When the door of our panelboard stands open, each hinge leaves a cutout in the door frame that leads to the wiring space. Something must close it to fingers.

Datum: the outer face of the frame's upright leg (x = 0, positive toward the hinge), the shut door's back (y = 0, positive rearward), mid-height of the hinge. All in mm.

- The upright leg runs back to y = 36 and can carry the guard.
- The cutout in the frame's front leg begins at x = 2.3 and is 43 high. The trim's edge is at x = 23.8.
- With the door shut, a hinge leaf 41 high fills y = 0 to 3. From x = 15.3 its back face curves rearward with a 3 radius, to x = 18.3 at y = 6. The guard must not touch it.
- No gap may admit a 12.5 finger probe.
- There is no load but a stray finger.
- Two hinges per panel, 6,000 guards a year.

Without a guard, the cutout leaves a hole more than 20 mm wide and 43 mm high beside the trim. This small angle puts a floor behind it.

The floor lies at y = 3.5 mm, 0.5 mm behind the hinge leaf, and ends at x = 15.5 mm, just where the leaf curves away. From there to the trim's edge √(8.3² + 3.5²) = 9 mm remains, too narrow for the 12.5 mm probe. Another 1.5 mm outward, the floor would run into the leaf's curve.

With 50 mm of height it overlaps the cutout by 3.5 mm above and below. The other leg lies flat on the upright over 25.6 mm and is welded there.

A separate piece keeps the long upright simple: it needs only a plain notch and no formed step. Steel of 1.2 mm is ample for a finger's touch. The guard is laser cut, bent once on the brake and coated with the front.

The model, in OpenSCAD:

```openscad
// Hinge guard. It is drawn on its side: Z is the brief's x, Y = 0 is the brief's y = 3.5,
// and X runs down from the hinge's mid-height.

$fn = 96;

RABBET_T = 1.2;
GUARD_W = 15.5;
GUARD_H = 50;
GUARD_DEPTH = 28;

// A rectangle from the origin, with its corner there rounded.
module rounded_corner(depth, height, r) {
    hull() {
        translate([r, r]) circle(r);
        polygon([[depth, 0], [depth, height], [0, height]]);
    }
}

// The section of an angle bent from sheet t thick, with inner radius r.
module angle_section(depth, height, t, r) {
    difference() {
        rounded_corner(depth, height, r + t);
        translate([t, t]) rounded_corner(depth, height, r);
    }
}

module guard() {
    rotate([90, 0, 90])
        linear_extrude(GUARD_H, center = true)
            angle_section(GUARD_DEPTH, GUARD_W, RABBET_T, RABBET_T);
}

guard();
```
